- Seals a removable cover panel over the electronics of an unmanned aircraft. Rain can enter the bay above; the circuit boards lie below.
- Datum: centre of the floor's window, x aft, y right.
- Window: 214 mm along x, 96 mm along y, corner radius 5. It must stay fully open for access.
- Panel: 2 mm plywood, 236 × 118 mm, corner radius 6, on the same centre.
- Three M3 screws hold the panel, at (-51, -54), (-51, 54) and (113, 22). They pass through 4 mm holes in the floor into tapped tabs glued under it.
- Bay walls stand at y ±60. Drain holes of 5 mm lie at (122.5, ±54) and must stay open.
- The panel comes off often; the seal stays on the floor.
- Petrol vapour is possible.
- 30 a year.

Only three screws press a thin panel 236 mm long, and one rear corner lies 81 mm from the nearest of them. A hard seal would lift the panel between the screws, so this one is closed-cell nitrile sponge, 2 mm thick, which also stands petrol vapour. Squeezed to 1.4 mm, it can take up 0.6 mm of the panel's bow.

Three screws leave more bow than that. Soft sponge pushes back with about 0.02 N/mm² at this squeeze, or 0.22 N per mm of rim. Over the 81 mm to the far rear corner, a strip of the panel 50 mm wide (E about 8000 N/mm², I = 33 mm⁴) would bend by 0.22 × 81⁴ / (8 × 8000 × 33) = 4.5 mm. The sponge there is hardly pressed, and rain can creep under the panel. The panel must therefore be stiffened: a 6 mm plywood board of 210 × 92 mm, glued under its middle, hangs in the window and makes it 8 mm thick there, 64 times as stiff (I = 2133 mm⁴). The strip then bends by 4.5 / 64 = 0.07 mm, and over the 169 mm from the front screw to that corner by 5 × 0.22 × 169⁴ / (384 × 8000 × 2133) = 0.14 mm, so the three screws can keep the whole ring pressed.

The ring fills the whole overlap of panel and floor, 11 mm wide all round. It ends at the window's edge inside and at the panel's edge outside, 2 mm short of the drains.

The screws pass through the ring in 3.4 mm holes. Each hole keeps 4.3 mm of sponge towards the window and 3.3 mm towards the outside, so water cannot run sideways from a screw to the window. It can still run down the screw: the ring's hole is 0.4 mm wider than the thread and opens on the hole in the floor. Each screw therefore needs an M3 bonded sealing washer with nitrile rubber under its head. The ring is die-cut in one piece, so there is no joint at a corner to leak. It must not be cut by laser: most nitrile sponge is blended with PVC, which then gives off hydrogen chloride.

The model, in build123d:

```python
"""Floor gasket.

X and y are the aircraft's, so the window's centre lies at (427, 0); z = 0 is the floor's top."""

from build123d import *

LEFT, RIGHT = -1, 1
SIDES = (LEFT, RIGHT)
CUT = Mode.SUBTRACT
BOARD_WINDOW, FLOOR_LAP, FLOOR_SCREWS = (320, 534, -48, 48), 11, [(376, -54), (376, 54), (540, 22)]
GASKET_T = 2


def patch(u0, u1, v0, v1, r=0, mode=Mode.ADD):
    """In a sketch: a rectangle between these limits, with corners of radius r."""
    with Locations(((u0 + u1) / 2, (v0 + v1) / 2)):
        if r:
            RectangleRounded(abs(u1 - u0), abs(v1 - v0), r, mode=mode)
        else:
            Rectangle(abs(u1 - u0), abs(v1 - v0), mode=mode)


def holes(d, spots):
    """In a sketch: round holes."""
    with Locations(*spots):
        Circle(d / 2, mode=CUT)


def floor_panel_face():
    with BuildSketch() as face:
        patch(*(limit + way * FLOOR_LAP for limit, way in zip(BOARD_WINDOW, 2 * SIDES)), 6)
        holes(3.4, FLOOR_SCREWS)
    return face.sketch


with BuildPart() as gasket:
    with BuildSketch():
        add(floor_panel_face())
        patch(*BOARD_WINDOW, 5, CUT)
    extrude(amount=GASKET_T)

result = gasket.part
```
